Closes the back of a boat's rocker switch, carries its terminals and holds it in the panel. Datum: inner floor z = 0, y up the panel.

- Housing: 20.1 x 31.5 mm rim, 1.3 mm walls, stands on the floor. Inner side faces x = ±8.6, with windows 6.4 x 2.6 mm, sills at z = 11.9. Ribs leave 12 mm free at its ends.
- Panel opening 21.1 x 36.8 mm, back face at z = 18.2; fitted from the front.
- Tabs, 6.35 x 0.8 mm, pass at y = −11.85 and 1.2, and turned 90° at (−4.2, 9.75). Push from behind: 80 N.
- A rivet tail, 3.8 mm wide, dips 0.8 mm at y = −7.65.
- LED foot at z = 22.3, y = 10.25; leads at x = ±1.27.
- The tab at y = 1.2 is the supply's; above the floor its terminal reaches x = ±5.2. The LED resistor's bare lead, 0.5 mm thick, passes it at x = 6.55, z = 1.05 and must not touch it.
- The contact arm hangs loose on a knife edge. Its end stops at y = 5, z = 4.5, sloping 12° down towards +y.
- Flame retardant; 80,000 a year.

Everything points up from a 2.4 mm floor, so a straight-pull mould suffices. The material is flame-retardant PBT with 30 % glass.

Two end wings, 8 mm wide, spring through the opening and catch behind the panel by 0.8 mm. At 80 N on the tab 11.85 mm off centre, the nearer wing takes 65 N about 1.5 mm off its root's centre: 98 N·mm / 2.6 mm³ plus 6 MPa of compression, about 44 MPa. Two hooks snap into the housing's windows. The floor is open under their barbs, where steel rises to form them. Four corner pegs centre the housing.

The stop is a post whose top slopes 12° like the arm. A level top would meet the arm at an edge and push it sideways off its knife edge.

A 4.4 mm post carries the LED, with a groove for each lead. The tabs' slots are 6.8 x 0.9 mm, and a pocket 1 mm deep clears the rivet.

CAD program (FreeCAD, mm):

```python
"""Switch base. z = 0 is the floor, on which the housing stands.

FLANGE_Z, LED_Z, PIVOT_Z, FULCRUM_Z and FLOOR_Z count from the panel's front face, 21.16 above the floor.
The seesaw is the contact arm.
"""

import FreeCAD as App
import Part
from FreeCAD import Vector
from math import cos, radians, sin, tan

PLATE_T = 3
CUTOUT_L = 36.8
TAB_W = 6.35
TAB_T = 0.8
CONTACT_H = 1.5
CONTACT_AT = 9
DRAFT = 1
LONG_DRAFT = 0.6
ROOT_R = 0.5
PLAY = 0.2  # across a moulded seat
GRIP_AT = 13
GRIP_PITCH = 2.75
LENS_Y = GRIP_AT - GRIP_PITCH
FLANGE_Z = 1
BODY_W = 20.6
BODY_L = 32
BODY_WALL = 1.3
LED_Z = 1.1
LED_LEAD = 0.5
POST_D = 4.4
POST_WEB = 1.4
BARRIER_X = 5.75
LAMP_X = -4.2
LAMP_Y = LENS_Y - 0.5
BASE_T, WING_W, WING_T, WING_CATCH, PEG_D, PEG_H = 2.4, 8, 1.4, 0.8, 2.4, 4
HOOK_X, HOOK_W, HOOK_T, HOOK_H, BARB, BARB_H = 8.5, 6, 1.2, 12, 0.9, 2.4
TIP = 12
PIVOT_Z, ARM = 6.1, 17.6  # the pivot, and from there down to the knife edge that the seesaw hangs on
SEESAW_TAIL = 6
DROP = 3.2
PRONG_LEAN = 45
KNIFE_L = 2.1
REST_D = 2.5
FOOT_BEND = 3
BEND_R = 0.8
CONTACT_R = 10


def tilted(y, z, angle):
    """The point (0, y, z), turned about the x axis."""
    a = radians(angle)
    return Vector(0, y * cos(a) - z * sin(a), y * sin(a) + z * cos(a))


FULCRUM_Z = PIVOT_Z - ARM
CROWN_CENTRE = tilted(-CONTACT_AT, CONTACT_R - CONTACT_H - DROP - TAB_T, TIP)  # of the moving contact's face, from the knife edge
FIXED_Y = CROWN_CENTRE.y + 2 * CONTACT_R * sin(radians(TIP / 2))
FULCRUM_H = 2 * CONTACT_R * cos(radians(TIP / 2)) - CROWN_CENTRE.z - CONTACT_R + CONTACT_H + TAB_T  # the contacts meet with the seesaw tipped
FLOOR_Z = FULCRUM_Z - FULCRUM_H
KNIFE = tilted(TAB_T / 2, KNIFE_L, PRONG_LEAN)  # the knife edge, from the prongs' bend
SUPPLY_Y, LOAD_Y = -KNIFE.y, FIXED_Y - FOOT_BEND - BEND_R - TAB_T / 2


def pad(w, l, z0, z1, at=(0, 0), draft=0):
    """A rectangle w x l at z0, extruded to z1 and narrowing that way by the draft."""
    h = abs(z1 - z0)
    x, y = w / 2, l / 2
    lean = h * tan(radians(draft))
    wedge = Part.makeWedge(-x, 0, -y, lean - y, lean - x, x, h, y, y - lean, x - lean)
    return wedge.rotated(Vector(0, 0, 0), Vector(1, 0, 0), 90 if z1 > z0 else -90).translated(Vector(*at, z0))


def boss(d, z0, z1, at=(0, 0), draft=DRAFT):
    """A circle at z0, extruded to z1 and narrowing that way by the draft."""
    h = abs(z1 - z0)
    return Part.makeCone(d / 2, d / 2 - h * tan(radians(draft)), h, Vector(*at, z0), Vector(0, 0, z1 - z0))


def body_rim():
    """Width and length of the housing's open end."""
    lean = 2 * (FLANGE_Z - FLOOR_Z) * tan(radians(LONG_DRAFT))
    return BODY_W - lean, BODY_L - lean


WING_ROOT, WING_TIP, WING_H = CUTOUT_L / 2 - 0.4, CUTOUT_L / 2 + WING_CATCH, -PLATE_T - FLOOR_Z
TAB_SLOT = (TAB_W + 0.45, TAB_T + 0.1)
TAIL_POCKET = (TAB_W + 0.6, FIXED_Y - LOAD_Y + 2.2, 0, -1, (0, (FIXED_Y + LOAD_Y + 2.2) / 2))  # under the fixed contact and its terminal's bend


def arm(*sections):
    """A tapering arm through rectangles (w, l, x, y, z), and its mirror image at the other end or side."""
    corners = ((-1, -1), (1, -1), (1, 1), (-1, 1), (-1, -1))
    wires = [Part.makePolygon([Vector(x + i * w / 2, y + j * l / 2, z) for i, j in corners]) for w, l, x, y, z in sections]
    one = Part.makeLoft(wires, True, True)
    return one.fuse(one.rotated(Vector(0, 0, 0), Vector(0, 0, 1), 180))


rim_w, rim_l = body_rim()
tail = tilted(SEESAW_TAIL, -DROP - TAB_T, -TIP)
inset = 2 * BODY_WALL + PLAY + PEG_D

# its top slopes with the tipped seesaw, to keep that on its knife edge
rest = boss(REST_D, FULCRUM_H + tail.z + 1, 0, (0, tail.y), draft=-DRAFT).cut(
    Part.makeBox(4 * REST_D, 4 * REST_D, 4 * REST_D, Vector(-2 * REST_D, -2 * REST_D, 0))
    .rotated(Vector(0, 0, 0), Vector(1, 0, 0), -TIP)
    .translated(Vector(0, tail.y, FULCRUM_H + tail.z))
)

base = pad(rim_w, rim_l, 0, -BASE_T, draft=DRAFT)
corner_r = 1.8
for x, y, turn in ((1, 1, 0), (-1, 1, 90), (-1, -1, 180), (1, -1, 270)):  # rounded corners, drafted like the sides
    centre = Vector(x * (rim_w / 2 - corner_r), y * (rim_l / 2 - corner_r), -BASE_T)
    corner = Part.makeCone(corner_r - BASE_T * tan(radians(DRAFT)), corner_r, BASE_T, centre, Vector(0, 0, 1), 90)
    base = base.cut(pad(2 * corner_r, 2 * corner_r, 0, -BASE_T, (x * rim_w / 2, y * rim_l / 2)))
    base = base.fuse(corner.rotated(centre, Vector(0, 0, 1), turn))
base = base.removeSplitter()
base = base.fuse(pad(WING_W, 2 * WING_ROOT, 0, -BASE_T, draft=DRAFT))
base = base.fuse(arm((WING_W, WING_T, 0, WING_ROOT - WING_T / 2, 0), (WING_W - 0.6, 2, 0, WING_TIP - 1, WING_H)))  # wings spring out behind the plate
base = base.fuse(arm((HOOK_T + 0.2, HOOK_W, HOOK_X - HOOK_T / 2 - 0.2, 0, 0), (HOOK_T, HOOK_W - 0.2, HOOK_X - HOOK_T / 2, 0, HOOK_H)))  # hooks hold the housing
base = base.removeSplitter()
roots = [at for s in (-1, 1) for at in (Vector(s * (HOOK_X - HOOK_T), 0, 0), Vector(0, s * (WING_ROOT - WING_T), 0))]
base = base.makeFillet(ROOT_R, [min(base.Edges, key=lambda edge: edge.CenterOfMass.distanceToPoint(at)) for at in roots])
base = base.fuse(
    arm((HOOK_T + BARB, HOOK_W - 0.2, HOOK_X + (BARB - HOOK_T) / 2, 0, HOOK_H), (1, HOOK_W - 0.3, HOOK_X - 0.65, 0, HOOK_H + BARB_H))
)
for side in (-1, 1):
    base = base.fuse(pad(WING_W - 0.6, 1, WING_H, WING_H + 1.2, (0, side * (WING_TIP - 1.5)), draft=DRAFT))
    base = base.cut(pad(rim_w - 2 * HOOK_X + 0.2, HOOK_W, 0, -BASE_T, (side * rim_w / 2, 0)))
base = base.fuse(rest)  # stops the seesaw when off
for x in (-1, 1):  # pegs centre the housing
    for y in (-1, 1):
        base = base.fuse(boss(PEG_D, 0, PEG_H, (x * (rim_w - inset) / 2, y * (rim_l - inset) / 2), draft=5))
base = base.fuse(boss(POST_D, LED_Z - FLOOR_Z, 0, (0, LENS_Y), draft=-LONG_DRAFT))  # carries the LED, with a groove for each lead
for side in (-1, 1):
    base = base.cut(pad(POST_D, 3 * LED_LEAD, LED_Z - FLOOR_Z, 0, (side * (POST_WEB + POST_D) / 2, LENS_Y), draft=LONG_DRAFT))
base = base.fuse(pad(0.9, 3.5, 0, 2.5, (BARRIER_X, SUPPLY_Y), draft=LONG_DRAFT))  # parts the resistor's lead from the supply terminal
base = base.cut(pad(*TAIL_POCKET, draft=DRAFT))
for y in (LOAD_Y, SUPPLY_Y):
    base = base.cut(pad(*TAB_SLOT, 0, -BASE_T, (0, y)))
base = base.cut(pad(*TAB_SLOT[::-1], 0, -BASE_T, (LAMP_X, LAMP_Y)))

result = base.removeSplitter()
Part.show(result)
```
